In a stacker's lift carriage, the lower mast roller sits outboard of the fork, and its push has to get across to the fork's spine. Fill that gap with a tie, one on each side of the carriage; 300 a year.

The spine's outer face is the datum across. The roller's cheek plate starts 54 from it, and the roller's mid-plane is at 97.5. The carriage's front plate closes the gap toward the fork, and the spine reaches 75 back from that plate. In height, the roller's axis is 17 above the underside of the fork's top sheet, and the tie may start from that level. All neighbours are structural steel and welded together.

With a full load the roller pushes 12.5 kN horizontally, toward the fork's tips, at every lift.

The push lies in a horizontal plane, so a flat plate lying in that plane carries it edge-on, which is its stiff direction. It is a rectangle of S355, laser-cut, bevelled along the spine and welded to spine, cheek and front plate.

It is 54 wide, to fill the gap, and 75 deep, the full depth of the spine. At 12 mm thick its section modulus is 12 x 75^2 / 6 = 11,250 mm3. Taken alone, without help from the front plate, it bends at the spine with 12.5 kN x 97.5 mm / 11,250 = 108 MPa. Shear is 12.5 kN / 900 mm2 = 14 MPa. Starting level with the fork's top sheet, it lies within 17 mm of the roller's axis, so the push hardly twists it.

The 108 MPa comes back at every lift, and it falls on the seam at the spine, so fatigue decides there. Fillets on both faces, 6 in the throat, are in fatigue class 36 MPa at two million cycles, and would last only 2,000,000 x (36 / 108)^3 = 74,000 full lifts. Welded right through, the seam is in class 71 and lasts 570,000, still without help from the front plate. Square edges don't allow that, so the plate's edge at the spine has a 45 degree bevel, 5 deep, on both faces, which leaves 2 mm between them for the weld to melt through. With both faces alike, one plate serves both sides of the carriage: on the left it is turned over, so that the bevels meet the spine there too. At the cheek the bending is 12.5 kN x 43.5 mm / 11,250 = 48 MPa, and fillets will do.

CAD program (CadQuery, mm):

```python
"""Cheek gusset. Carries the lower roller's push across to the fork.

Its origin is midway between spine and cheek, 27 from the spine's outer face, 62 behind the front plate,
and level with the underside of the fork's top sheet. y runs toward the fork's tips, z up.
It is drawn for the right-hand side, with the spine at -x; turned over, it serves the left.
"""

import cadquery as cq

TRACK = 190  # half the distance between the forks, to suit the EN 13698-1 pallet
FORK_HEEL = 70
CARRIAGE_SHEET = 8
CARRIAGE_FACE = FORK_HEEL - CARRIAGE_SHEET
SPINE = 15
SPINE_IN = 63
SPINE_FRONT = -13
ROLLER_CHEEK_X = 322
GUSSET = 12
GUSSET_BEVEL = 5  # on both faces at the spine, for a seam welded right through


half = (ROLLER_CHEEK_X - TRACK - SPINE_IN - SPINE) / 2
gusset = (
    cq.Workplane("XY", origin=(-half, SPINE_FRONT, 0))
    .box(2 * half, CARRIAGE_FACE - SPINE_FRONT, GUSSET, centered=False)
    .faces("<X")
    .edges("|Y")
    .chamfer(GUSSET_BEVEL)
)

result = gusset
```
